Two sprung contacts in the station charge the robot, so 120,000 pieces a year. Heights are from the station's front panel, positive toward the robot.

Each runs in a chamber from −11 to 12, which tapers from 10 mm to 9.5 mm and then narrows to a 6.25 mm hole up to 16. A stop closes the chamber at −8, with a 3 mm hole for the lead. The spring stands on that stop. It is 7 mm outside, 6 mm inside and 15 mm long when the robot is docked.

The robot's flat steel pad then crosses the contact's axis at 26.9, tilted 27.6° from square. The robot may stop to one side, so the contact needs 3.5 mm of travel both ways from there, and it must slide on the pad without catching.

It carries 0.8 A at 19 V. The spring gives up to 2.7 N. Dust and damp floors; dockings several times a day.

A tilted pad that can shift sideways calls for a ball end, because it touches alike at any offset. With a 3 mm radius its centre lies at 23.5 when docked and its tip at 26.5.

Brass conducts well, takes solder for the lead and heads cold. Upsetting the collar from the 6 mm shank wastes no metal, which turning 120,000 pieces from 9 mm bar would. Nickel plating keeps the contact face from tarnishing.

The front shank is 6 mm in the 6.25 mm hole. The collar, 9 mm in diameter and 1.5 mm thick, has its front face at 8.5, so it meets the chamber's shoulder after 3.5 mm. Its back carries the spring. Behind it a 5.6 mm shank guides the spring from inside and ends at −4.5, which is 3.5 mm from the stop. A plain end would have nothing to hold the lead: solder would spread over its 5.2 mm flat, and any that lay outside the stop's 3 mm hole would cut the inward travel short. So this end has a blind hole on its axis, 1.2 mm wide and 3 mm deep, drilled after heading, in which the stripped end of the 1.4 mm lead is soldered. The tilt puts about 2.7 x tan 27.6° = 1.4 N sideways on the shank.

The model, in FreeCAD:

```python
"""Plunger. A charging pin with a ball end, in the front panel's frame."""

import math
import FreeCAD as App
import Part
from FreeCAD import Vector

SKIN_R = 158.7  # the robot's radius, at the foot of its skin
PAD_T = 0.38
PAD_R = SKIN_R - 0.2
PANEL_Y = 167
PLUNGER_X, PLUNGER_D, PLUNGER_TRAVEL = 75, 6, 3.5  # they reach a robot that docks 6 off the middle
PLUNGER_TIP = PANEL_Y - math.sqrt((PAD_R + PAD_T + PLUNGER_D / 2) ** 2 - PLUNGER_X ** 2)  # centre of its ball end, ahead of the panel
PLUNGER_SEAT, PLUNGER_BACK = 12, -11
PLUNGER_TAIL = PLUNGER_BACK + 3 + PLUNGER_TRAVEL
PLUNGER_COLLAR = 9
SOLDER_D, SOLDER_DEPTH = 1.2, 3  # blind hole in the tail, for the stripped end of the lead


def plunger_section():
    r, collar = PLUNGER_D / 2, PLUNGER_SEAT - PLUNGER_TRAVEL  # the docked robot presses it half way in
    ball = [(r * math.sin(math.radians(a)), PLUNGER_TIP + r * math.cos(math.radians(a))) for a in (90, 45, 0)]
    points = [(0, PLUNGER_TAIL), (2.6, PLUNGER_TAIL), (2.8, PLUNGER_TAIL + 0.3), (2.8, collar - 1.5), (PLUNGER_COLLAR / 2, collar - 1.5), (PLUNGER_COLLAR / 2, collar), (r, collar), *ball]
    return [Vector(x, 0, z) for x, z in points]


section = plunger_section()
outline = Part.makePolygon([section[-1]] + section[:-2])
ball_end = Part.Arc(section[-3], section[-2], section[-1]).toShape()
profile = Part.Face(Part.Wire(outline.Edges + [ball_end]))
plunger = profile.revolve(Vector(0, 0, 0), Vector(0, 0, 1), 360)

# keeps the solder off the face that meets the stop
solder_hole = Part.makeCylinder(SOLDER_D / 2, SOLDER_DEPTH, Vector(0, 0, PLUNGER_TAIL))
plunger = plunger.cut(solder_hole).removeSplitter()

result = plunger
Part.show(result)
```
